The shaft of a spindle motor carries the rotor and turns a machine tool's spindle at up to 12,000 rpm, balanced to G1. Positions in mm run rearward from the shoulder behind the drive end.

- Drive end: plain, 48 h6 x 110, with M16 in its face, for a clamp coupling or pulley. 95 N m, and 2,000 N at its middle.
- Slinger: bore 52, 0 to 12, pressed on.
- Locknut M55 x 2: 15 to 26.
- Bearings: bore 55 at 26 to 47, clamped by the locknut; bore 40 at 279 to 297.
- Bearing cap, standing still: bore 67, 49 to 56.
- Rotor core: bore 60, 78 to 243, shrunk on.
- Stainless cups, 0.15 tight: bore 65.93, gripping from 58.5 to 70; bore 59.93, from 251 to 262.5.
- Encoder gear: bore 30, 311 to 323, pressed on.
- Balance ring: 323 to 330, with a recess 30.1 x 3 over the tail's end. An M8 screw in the tail clamps it against the gear.
- 3,000 a year.

No keyways: at 12,000 rpm, G1 lets the centre of mass sit only 0.8 µm off the axis. The core is held by its fit alone. Its seat is 60.08 mm, 0.08 mm over its bore. Even 2 MPa of pressure there carries 0.12 x 2 x π x 60² x 165 / 2 = 224 N m, over twice the torque.

A 66 mm collar is the thickest part, and the steps fall from it to both ends, so each piece goes on from its own end. The front bearing stops against one side of the collar and the core against the other.

Strength doesn't decide the sizes. The 52 mm relief behind the locknut's thread sees 2,000 x 82.5 / 13,800 = 12 MPa in bending.

The shaft is turned from 42CrMo4 between centres. The seats are then ground in one holding on the same centres, which keeps them true to each other. Both end threads therefore open into 60° seats, which also serve for truing the rotor.

The part in build123d (millimetres):

```python
"""Shaft."""

from math import radians, tan
from build123d import *

STATOR_AT, STATOR_L = 68, 185
FRONT_BEARING, FRONT_BEARING_AT = (55, 100, 21), 26
REAR_BEARING, REAR_BEARING_AT = (40, 80, 18), 279
CAP_AT = FRONT_BEARING_AT + FRONT_BEARING[2]
SLINGER_STEP = 4
END_PACKET = 10
CORE_AT, CORE_L = STATOR_AT + END_PACKET, STATOR_L - 2 * END_PACKET
RETAINER_L = 20
END_D, END_L = 48, 110  # shaft end 48 h6, plain
SLINGER_BORE, COLLAR_D, SEAT_D, NECK_D, TAIL_D, GEAR_BORE = 52, 66, 60, 48, 36, 30  # the core stands against the collar
SHRINK, PRESS, GEAR_PRESS, K5 = 0.08, 0.05, 0.03, 0.01  # the shaft's oversize in core, slinger, gear and bearings
RELIEF_AT, RELIEF_L, SHAFT_END_AT = 24, 3.5, 325
GEAR_AT = 311
PITCH = {3: 0.5, 4: 0.7, 5: 0.8, 6: 1, 8: 1.25, 12: 1.75, 16: 2}
TAP_DRILL = {3: 2.5, 4: 3.3, 5: 4.2, 6: 5, 8: 6.8, 12: 10.2, 16: 14}


def turned(*profile):
    """A solid about Z from the corners (r, z) or (r, z, fillet) of its section."""
    with BuildPart() as part:
        with BuildSketch(Plane.XZ) as section:
            Polygon(*[p[:2] for p in profile], align=None)
            for p in profile:
                if len(p) == 3:
                    fillet(section.vertices().sort_by_distance((p[0], p[1], 0))[0], p[2])
        revolve(axis=Axis.Z)
    return part.part


def drill_depth(d, depth):
    return depth + 3 * PITCH[d]


def tapped(d, depth):
    """A blind thread, down from the origin."""
    core, end = TAP_DRILL[d] / 2, drill_depth(d, depth)
    return turned((0, 0), (d / 2, 0), (d / 2, -depth), (core, -depth), (core, -end), (0, -end))


SEAT_END_AT = CORE_AT + CORE_L + RETAINER_L
SHAFT_STEPS = [  # diameter, and where it ends
    (END_D, 0), (SLINGER_BORE + PRESS, 3 * SLINGER_STEP), (FRONT_BEARING[0], RELIEF_AT), (SLINGER_BORE, RELIEF_AT + RELIEF_L),
    (FRONT_BEARING[0] + K5, CAP_AT), (COLLAR_D + SHRINK, CORE_AT), (SEAT_D + SHRINK, SEAT_END_AT + 1), (NECK_D, REAR_BEARING_AT),
    (REAR_BEARING[0] + K5, REAR_BEARING_AT + REAR_BEARING[2] + 1), (TAIL_D, GEAR_AT), (GEAR_BORE + GEAR_PRESS, SHAFT_END_AT)]
GROUND, RELIEF = [SHAFT_STEPS[i][1] for i in (0, 1, 4, 5, 6, 8, 10)], 2.5  # the seats, by their ends
SHAFT_HOLES = [(16, 32, 23, -END_L, -1), (8, 18, 12.2, SHAFT_END_AT, 1)]  # centres DIN 332 D: thread, depth, mouth, end, way out


def shaft_outline(stock=0):
    """Corners (r, z) from the drive end. Each step has a lead-in, and each ground seat a relief at its shoulder."""
    points, start, before = [], -END_L, 0
    for (d, end), (after, _) in zip(SHAFT_STEPS, [*SHAFT_STEPS[1:], (0, 0)]):
        r, seat = d / 2, end in GROUND
        skin, lead = r + stock * seat, 0.8 + stock * seat
        for z, way, neighbour in ((start, 1, before), (end, -1, after)):
            if d > neighbour:
                corner = [(r - 0.8, 0), (skin, lead)]
            else:
                corner = [(r, 0), (r - 0.3, 0.3), (r - 0.3, 1.3), (skin, RELIEF)] if seat else [(r, 0)]
            points += [(radius, z + way * along) for radius, along in corner[::way]]
        start, before = end, d
    return points


def centre_seat(d, mouth, end, way):
    """Corners (r, z) of the 60 degree seat on which the shaft is ground and the rotor trued."""
    foot = end - way * (mouth - TAP_DRILL[d]) / 2 / tan(radians(30))
    return [(0, end), (mouth / 2, end), (TAP_DRILL[d] / 2, foot), (0, foot)]


with BuildPart() as part:
    add(turned((0, -END_L), *shaft_outline(), (0, SHAFT_END_AT)))
    for d, depth, mouth, end, way in SHAFT_HOLES:
        add(turned(*centre_seat(d, mouth, end, way)), mode=Mode.SUBTRACT)
        with Locations(Plane((0, 0, end), z_dir=(0, 0, way))):
            add(tapped(d, depth), mode=Mode.SUBTRACT)

result = part.part
```
